Design the sliding jaw that carries one finger of a plate gripper. Datum: the pinion's axis at the level of the carriages' tops; x along the travel, z toward the finger, in mm.

- Pinion: brass, module 0.5, 18 teeth, 20°, from z 0 to 6. It drives the jaw with 44 N.
- Two carriages, 22.5 x 17, centred at x ±11.5, y 14.5. Each has four M2 threads, 2.8 deep, at ±4 and ±6 from its centre.
- Hood: inner walls at x ±31, y 23.5 and z 6.5. A slot 34.1 x 7.6 at y 14.5 stops the jaw after 5 mm each way.
- Finger arm: a pocket 24 x 7, centred at x 0, y 14.5, with its floor at z 14.5. Screws of M3 come through it at x ±8.

The finger's 44 N acts along x, 89 mm beyond the pocket floor and 74 mm to the side of the pocket's middle. 1,200 a year; dry running.

Rack, slide plate and finger seat are one piece, so no joint between them can slip. I mill it from stainless 303, which cuts freely and needs no coating on the teeth, and then cut the rack.

The plate is 46 x 19 x 6 mm. Along its pinion side a lip goes 1.2 mm down against the carriages' flanks. The teeth push the jaw outward with 44 x tan 20° = 16 N, and the lip takes that instead of the small screws.

Room for eight M2 heads is short. The inner four sit in 4.4 mm counterbores, which leave 1.2 mm behind the tooth roots. The outer four stand on an open step, 2.2 mm deep.

A round-ended boss, 23.97 x 6.97 mm, rises 8.5 mm through the hood's slot into the arm's pocket, and its ends meet the slot's. The finger's 44 N x 89 mm = 3.9 N m tips the arm about the boss's end, 20 mm from the farther M3 screw, which sees about 200 N.

The part in build123d (millimetres):

```python
"""Jaw."""

import math
from functools import cache
from build123d import *

FIT = 0.03
PITCH = {2: 0.4, 2.5: 0.45, 3: 0.5, 4: 0.7, 5: 0.8, 6: 1, 8: 1.25}
CLEAR = {2: 2.4, 2.5: 2.9, 3: 3.4, 4: 4.5, 5: 5.5, 6: 6.6, 8: 9}


class Sizes:
    """A group of named sizes."""

    def __init__(self, **sizes):
        self.__dict__.update(sizes)


PINION = Sizes(module=0.5, teeth=18, width=6, backlash=0.06)
PINION.r = PINION.module * PINION.teeth / 2
RAIL = Sizes(length=60, w=7, h=4.8, waist=5.8, pitch=15, offset=14.5, height=8, gap=1.5, block=(22.5, 17), holes=(8, 12), sink=2.3, pair=23, play=0.2)  # miniature 7; two carriages bear each finger's leverage
RAIL.groove = RAIL.offset - RAIL.play / 2  # middle of the rail's groove in the gripper's case, where all the play lies on the pinion's side; not used here
JAW = Sizes(length=46, t=6, outer=23, boss=(24, 7), boss_height=7, pilot=1.5, lip=1.2, holes=16, counterbore=4.4, sink=2.2, tap=8.5, stroke=5, gaps=29)
DOWN = (Align.CENTER, Align.CENTER, Align.MAX)


def on_face(z, points, down=False):
    """Places for holes or screws in a face at height z that looks up, or down."""
    return [Location((x, y, z), (180 if down else 0, 0, 0)) for x, y in points]


def tap_drill(m):
    return round(m - PITCH[m], 2 if m < 3 else 1)


def tapped(m, depth):
    """A blind tapped hole at each of the current places, drilled two pitches deeper."""
    Cylinder(m / 2, depth, align=DOWN, mode=Mode.SUBTRACT)
    Cylinder(tap_drill(m) / 2, depth + 2 * PITCH[m], align=DOWN, mode=Mode.SUBTRACT)


def drilled(d, depth):
    Cylinder(d / 2, depth, align=DOWN, mode=Mode.SUBTRACT)


CARRIAGE_HOLES = [(sx * RAIL.holes[0] / 2, sy * RAIL.holes[1] / 2) for sx in (-1, 1) for sy in (-1, 1)]
CARRIAGES = [(side * RAIL.pair / 2, RAIL.offset) for side in (-1, 1)]
JAW_SCREWS = [(x + u, y + v) for u, v in CARRIAGES for x, y in CARRIAGE_HOLES]
JAW_SUNK_SCREWS = [(x, y) for x, y in JAW_SCREWS if y < RAIL.offset]
JAW_HOLES = [(side * JAW.holes / 2, RAIL.offset) for side in (-1, 1)]


def rounded_box(half, bottom, top, r):
    with BuildSketch() as outline:
        with Locations((0, (bottom + top) / 2)):
            RectangleRounded(2 * half, top - bottom, r)
    return outline.sketch


def jaw_outline():
    return rounded_box(JAW.length / 2, PINION.r - PINION.module, JAW.outer, 0.2)


def jaw_boss(play=FIT):
    """It reaches through the hood into a pocket of the finger arm."""
    with BuildSketch() as boss:
        with Locations((0, RAIL.offset)):
            SlotOverall(*(size - play for size in JAW.boss))
    return boss.sketch


JAW_LIP = RAIL.offset - RAIL.block[1] / 2  # the carriages' reference sides; the teeth press the jaw's lip against them
JAW_STEP = RAIL.offset + (RAIL.holes[1] - JAW.counterbore) / 2  # the outer screws' heads stand on an open step, where a counterbore would leave a wall of only 0.3


@cache
def make_jaw():
    m, lean = PINION.module, math.tan(math.radians(20))
    half, tip, root = math.pi * m / 4, PINION.r - m, PINION.r + 1.25 * m
    with BuildPart() as jaw:
        extrude(jaw_outline(), JAW.t)
        extrude(jaw_boss(), JAW.t + JAW.boss_height + JAW.pilot)
        extrude(jaw_outline(), -JAW.lip)
        with Locations((0, JAW_LIP)):
            Box(JAW.length, JAW.outer, JAW.lip, align=(Align.CENTER, Align.MIN, Align.MAX), mode=Mode.SUBTRACT)
        with BuildSketch(Plane.XY.offset(-JAW.lip)):  # the rack
            with GridLocations(math.pi * m, 1, JAW.gaps, 1):
                Polygon((-half - m * lean, tip), (half + m * lean, tip), (half - 1.25 * m * lean, root), (1.25 * m * lean - half, root), align=None)
        extrude(amount=JAW.lip + JAW.t, mode=Mode.SUBTRACT)
        with Locations((0, JAW_STEP, JAW.t)):
            Box(JAW.length, JAW.outer, JAW.sink, align=(Align.CENTER, Align.MIN, Align.MAX), mode=Mode.SUBTRACT)
        with Locations(*on_face(JAW.t, JAW_SCREWS)):
            drilled(CLEAR[2], JAW.t)
        with Locations(*on_face(JAW.t, JAW_SUNK_SCREWS)):
            drilled(JAW.counterbore, JAW.sink)
        with Locations(*on_face(JAW.t + JAW.boss_height + JAW.pilot, JAW_HOLES)):
            tapped(3, JAW.tap)
    return jaw.part


result = make_jaw()
```
